At the handle end of a generator frame, a low rail ties two upright 31.75 mm round tubes whose axes are 480 mm apart, and carries one edge of the battery tray. Taking the datum midway between the tube axes at the rail's mid-height, the tray lands 16 mm above it, from 162 mm left to 72 mm right, and four M6 screws enter from outside at 208 and 145 mm left and 90 and 208 mm right, all at datum height on a plane 12 mm outboard of the tube axes. The tray's other edge stands on legs 155 mm inboard of the tube axes, and its 5.4 kg battery is centred 34 mm inboard of them, so the rail bears 4.2 kg, taken at three times its weight for rough ground, stands in rain, and is needed 20,000 times a year; the battery slides out over it, so nothing may rise above the tray's seat.

A channel suits both jobs: its upright web takes the screws, and its top flange gives the tray a ledge. It is 1.9 mm S235 sheet, 32 mm high so that the flange meets the tray 16 mm above the screws, and 24 mm deep.

The load is 4.2 x 9.81 x 3 = 124 N. Placed at mid-span it gives 14.9 Nm, and the section modulus is about 1,500 mm³, so the stress is only about 10 MPa.

Both ends are notched to the round of the uprights, so they can be welded without packing. The four 8 mm holes clear M6 and also take the pilot of a weld nut behind the web. At 20,000 a year a progressive die pierces, trims and folds it; the frame's powder coat protects it.

The model, in CadQuery:

```python
"""Lower rail. Seen from outside, x runs to the right and y up; z points outboard.

The origin is on the web's outside, 12 mm outboard of the brief's datum.
"""

from math import sqrt
import cadquery as cq

SIDES = (-1, 1)
RAIL_T = 1.9
WIDE_HOLE = 8  # M6 into the welded frame, and the pilot of a DIN 929 weld nut
TUBE = 31.75
TUBE_R = TUBE / 2
HALF_Y = 240
RAIL_D = 24
LOWER_RAIL_H = 32
TAB_REACH = 16
TAB_OFF = TUBE_R + TAB_REACH
TAB_Y = HALF_Y - TAB_OFF
SCREEN_Y = 90
LOWER_BOLTS = (-145, -TAB_Y, SCREEN_Y, TAB_Y)  # earth, fuse, and two for the guard


def channel(length, width, depth, t):
    """Along x; the web's outside is z = 0 and the flanges hang down."""
    base = cq.Workplane("XY", origin=(0, 0, -depth))
    outside = (
        base.box(length, width, depth, centered=(True, True, False))
        .edges("|X and >Z")
        .fillet(2 * t)
    )
    inside = (
        base.box(length, width - 2 * t, depth - t, centered=(True, True, False))
        .edges("|X and >Z")
        .fillet(t)
    )
    return outside.cut(inside)


span = 2 * HALF_Y
height = LOWER_RAIL_H
holes = LOWER_BOLTS

end = sqrt(TUBE_R**2 - (RAIL_D / 2 - 2 * RAIL_T) ** 2)
tubes = (
    cq.Workplane("XZ")
    .pushPoints([(s * span / 2, -RAIL_D) for s in SIDES])
    .slot2D(RAIL_D + TUBE, TUBE, 90)
    .extrude(height, both=True)
)
bolts = (
    cq.Workplane("XY")
    .pushPoints([(x, 0) for x in holes])
    .circle(WIDE_HOLE / 2)
    .extrude(-RAIL_T)
)

result = channel(span - 2 * end, height, RAIL_D, RAIL_T).cut(tubes).cut(bolts)
```
